Two of these hold up the front of a 225 g folding quadcopter, one under each front motor pod. 120,000 are needed a year.

Origin: motor axis at the arm's underside, x outward, z up, in mm.
- The floor is at z −39.3.
- Two 1.4 mm screws come from below at (6, ±5.9), through a cover whose upper face there is at z 2.1. Toward the leg it drops to z 0.9.
- The motor's deck lies above, with its underside at z 6.8. The room round the motor's axis is 21.7 across.
- A screw boss of the cover, 5.4 across, rises at (6, 0) and must be cleared.
- Outside the cover's edge at x 10.1, the arm has a hood. Its room reaches x 16 and y ±4.5, with its roof at z 3.5. The hood's wall, 1 mm thick, ends below in a rim at z 0.
- A hard landing puts 13 N upward on one leg.

A hard landing presses the leg's shoulder at z 0 against the hood's rim, so the arm takes the 13 N there and the screws hardly feel it. The foot stands outside the pod while the screws are inside it, so a shoulder that stood clear of the rim would leave the load to the flange: 13 N about 6.6 mm from the screws is 86 N mm. A sideways push on the foot also tries to bend the leg off its fixing. I therefore make leg and fixing flange one ABS moulding.

The flange is 1.2 mm thick and lies on the cover at z 2.1. A thicker block stiffens its root where it meets the leg, and a spigot fills the hood. Two bosses rise to z 6.5, just under the motor's deck, and give the screws their thread. A rounded slot clears the cover's middle boss.

Below the arm the leg tapers from 11.6 mm wide to 5.6 mm just above the floor. A core from the top hollows it down to z −33, so the upper part is not one thick lump. It still cools unevenly: the core has to pass through the spigot, which leaves walls of 1.2 mm toward the pod but about 2.7 mm at the sides, and the foot below the core is solid, up to 4.5 mm thick. The sides and the foot cool last and may show sink marks. The cavity forms the taper from below, and no slide is needed.

The model, in FreeCAD:

```python
"""Leg."""

import math
import FreeCAD as App
import Part
from FreeCAD import Vector

THIN, SHELL = 0.9, 1.2  # walls of covers and the battery's lid, and of small shells and lenses
DRAFT = 0.7  # degrees
SLOPE = math.tan(math.radians(DRAFT))
PLAY = 0.1  # between mouldings that nest
SMALL = dict(d=1.4, pilot=1.1, clear=1.6, well=3.0, boss=3.1)  # arm and board screw and its holes
FRONT_Z = 39.3
MOTOR_SEAT, MOTOR_DECK = 8, 1.2
LEG_TOP = [(10.2, 5.8, 0.5), (15, 5.5, 1), (17, 3.3, 1.5)]
LEG_KNEE = [(10.25, 5.4, 0.5), (14.9, 5.2, 1), (16.9, 3.2, 1.5)]
LEG_TIP = [(10.6, 2.8, 0.5), (13.4, 2.6, 0.6), (14.7, 1.5, 0.8)]
LEG_SPIGOT = [(14.4, 4.3, 0.4), (15.8, 2.8, 0.5)]
LEG_SCREWS = [(6, -5.9), (6, 5.9)]
LEG_SEAT = 1.2


def both(half):
    """A whole plan from its left half."""
    return [(c[0], -c[1], *c[2:]) for c in half] + [c for c in reversed(half) if c[1]]


def rect(x0, x1, y0, y1, r=0):
    return [(x0, y0, r), (x1, y0, r), (x1, y1, r), (x0, y1, r)]


def outline(corners, z=0, inset=0):
    """A closed wire at height z through counter-clockwise corners (x, y, radius), moved inward by inset."""
    points = [Vector(c[0], c[1], z) for c in corners]
    bends = []
    for before, here, after, corner in zip(points[-1:] + points, points, points[1:] + points[:1], corners):
        come, go = (here - before).normalize(), (after - here).normalize()
        half_turn = math.atan2(come.cross(go).z, come.dot(go)) / 2
        inward = Vector(0, 0, 1).cross(come + go).normalize()
        tip = here + inward * (inset / math.cos(half_turn))
        if len(corner) > 2 and corner[2]:
            r = math.copysign(max(corner[2] - math.copysign(1, half_turn) * inset, 0.2), half_turn)
            reach = r * math.tan(half_turn)
            bends.append((tip - come * reach, tip + inward * (r / math.cos(half_turn) - r), tip + go * reach))
        else:
            bends.append((tip,))
    edges = []
    for bend, following in zip(bends, bends[1:] + bends[:1]):
        if len(bend) == 3:
            edges.append(Part.Arc(*bend).toShape())
        edges.append(Part.LineSegment(bend[-1], following[0]).toShape())
    return Part.Wire(edges)


def stack(*wires):
    """A ruled loft through outlines."""
    return Part.makeLoft(list(wires), True, True)


def slab(corners, z0, z1):
    """An outline extruded straight from z0 to z1."""
    return Part.Face(outline(corners, z0)).extrude(Vector(0, 0, z1 - z0))


def pin(x, y, d, z0, z1):
    return Part.makeCylinder(d / 2, z1 - z0, Vector(x, y, z0))


def post(x, y, d, tip, root):
    """A drafted round boss, d across at its tip."""
    return Part.makeCone(d / 2 + SLOPE * (tip - root), d / 2, tip - root, Vector(x, y, root))


def make_leg():
    inner, flange = LEG_TOP[0][0], LEG_SEAT + THIN
    leg = stack(outline(both(LEG_TIP), -FRONT_Z, 0.3), outline(both(LEG_TIP), 0.5 - FRONT_Z), outline(both(LEG_KNEE), -6), outline(both(LEG_TOP), 0))
    leg = leg.fuse(slab(both([(inner, 4.3), *LEG_SPIGOT]), 0, flange))  # spigot in the arm's hood
    leg = leg.fuse(slab(both([(4.2, 7.4, 1.6), (7.4, 7.6, 1.2), (9.3, 4.3, 0.5), *LEG_SPIGOT]), flange, flange + SHELL))
    leg = leg.fuse(Part.makeBox(inner + 0.5 - 8.8, 7.8, flange - THIN - PLAY, Vector(8.8, -3.9, THIN + PLAY)))  # stiffens the flange's root
    leg = leg.fuse([post(x, y, SMALL["boss"], MOTOR_SEAT - MOTOR_DECK - 0.3, flange + 0.5) for x, y in LEG_SCREWS])
    leg = leg.removeSplitter()
    leg = leg.cut(slab(rect(2, 8.8, -2.9, 2.9, 2.7), 0, 8))
    leg = leg.cut(stack(outline(rect(11.8, 13.7, -1.3, 1.3, 0.5), -33), outline(rect(11.4, 14.6, -3.1, 3.1, 1.2), flange + SHELL)))
    leg = leg.cut([pin(x, y, SMALL["pilot"], 0, 8) for x, y in LEG_SCREWS])
    return leg.removeSplitter()


result = make_leg()
Part.show(result)
```
